To stop a microscope's nosepiece from sinking, a spring presses a non-turning steel washer toward a turning brass disc with 100 N, which can be adjusted, and a friction piece goes between them. The steel washer is 26 mm across with a 12.3 mm bore, the brass disc is 50 mm across, and the gap between them is 1.0 mm. Both surround a fixed spigot of 11.97 mm. This contact should give about 0.1 N m of drag, start without a jerk when a user turns the knob by a few degrees, and run with a trace of grease for years. Yearly need: 1,000.

Smooth starting matters more than high friction here, so I choose acetal, which slides on steel and brass without much stick-slip.

The washer is 26 mm outside, to use the whole face of the steel washer, and 1 mm thick to fill the gap. Its 12.3 mm bore runs free on the 11.97 mm spigot. The mean friction radius is 10 mm, so with a coefficient of 0.12 the drag is 100 × 0.12 × 10 = 120 N mm. The coefficient is an assumption to be tested; the spring force can be adjusted round it.

Pressure is 100 N over 412 mm², or 0.24 MPa, so wear and creep should stay small. At 1,000 a year, turning and parting off from rod needs no mould.

The part in build123d (millimetres):

```python
"""Friction washer."""

from build123d import *

def turn(*outline, edge=0.3, mode=Mode.ADD):
    """Revolves an outline of (diameter, z), with its outside corners broken."""
    points = [Vector(d / 2, z) for d, z in outline]
    way = sum(a.cross(b).Z for a, b in zip(points, points[1:] + points[:1]))
    broken = []
    for a, b, c in zip(points[-1:] + points, points, points[1:] + points[:1]):
        u, v = a - b, c - b
        sharp = edge and b.X and v.cross(u).Z * way > 0 and u.get_angle(v) < 100 and min(u.length, v.length) > 2.5 * edge
        broken += [b + u.normalized() * edge, b + v.normalized() * edge] if sharp else [b]
    with BuildSketch(Plane.XZ) as s:
        Polygon(*(broken if way > 0 else broken[::-1]), align=None)
    revolve(s.sketch, Axis.Z, mode=mode)


def stepped(start, outside, inside=(), edge=0.3):
    """A turned body from start upward; outside and inside list each (diameter, z where it ends)."""
    def side(steps):
        return [p for (d, z), z0 in zip(steps, [start] + [z for _, z in steps]) for p in ((d, z0), (d, z))]
    turn(*side(outside), *side(inside or [(0, outside[-1][1])])[::-1], edge=edge)


with BuildPart() as p:
    stepped(0, [(26, 1)], [(12.3, 1)], 0)

result = p.part
```
